- Front cross member of a ball-collecting robot's welded chassis. It joins the two side rails and takes the push when the nose meets a post.
- Datum: midway between the rails, at their centre height. The rails are 50 mm square tube, centre lines 268 mm to each side, with their front ends cut at 45 degrees; the points of the cuts lie 293 mm out.
- A deck rests on the front member and the rails, 25 mm above the datum. A cover's lower edge hangs 35 mm above the datum, so stay below that.
- Load: the robot leaning on a post at mid-length with its peak pull, 1,600 N. A crash at full speed may dent it.
- Outdoors, on wet grass.
- 30 a year.

The rails end in 45 degree cuts, so the simplest partner is the same 50 mm square section with matching mitres. The corners close without caps, and the top lies flush for the deck.

I saw it from 50 x 50 x 2 mm tube in S355: 536 mm on the centre line, 586 mm along the front face. It needs no holes.

With 1,600 N at mid-length and the ends taken as free to turn, the moment is 1,600 x 0.536 / 4 = 214 N m. On a section modulus of about 5,700 mm³ that is 38 MPa, so a 2 mm wall is ample for pushing. A crash would dent it, which the brief accepts. Black paint keeps the rain off.

The part in FreeCAD (millimetres):

```python
"""Bumper."""

import math
import FreeCAD as App
import Part
from FreeCAD import Vector

FRAME_HALF = 293
TUBE, TUBE_WALL, TUBE_R = 50, 2, 4


def tan(degrees):
    return math.tan(math.radians(degrees))


RAIL_Y = FRAME_HALF - TUBE / 2
wide = TUBE
high = TUBE
wall = TUBE_WALL
long = 2 * RAIL_Y
mitres = (-45, 45)
r = TUBE_R


def rounded_bar(wide, high, r, half):
    """A bar along x, centred on the origin, with its long edges rounded."""
    bar = Part.makeBox(2 * half, wide, high, Vector(-half, -wide / 2, -high / 2))
    return bar.makeFillet(r, [e for e in bar.Edges if e.BoundBox.XLength > half])


half = long / 2 + wide + high
tube = rounded_bar(wide, high, r, half).cut(
    rounded_bar(wide - 2 * wall, high - 2 * wall, r - wall, half)
)

# the mitred ends, seen from above
left, right = [
    [Vector(end * long / 2 + y * tan(mitre), y, -high) for y in (-wide, wide)]
    for end, mitre in zip((-1, 1), mitres)
]
outline = Part.makePolygon([left[0], right[0], right[1], left[1], left[0]])
tube = tube.common(Part.Face(outline).extrude(Vector(0, 0, 2 * high)))

result = tube
Part.show(result)
```
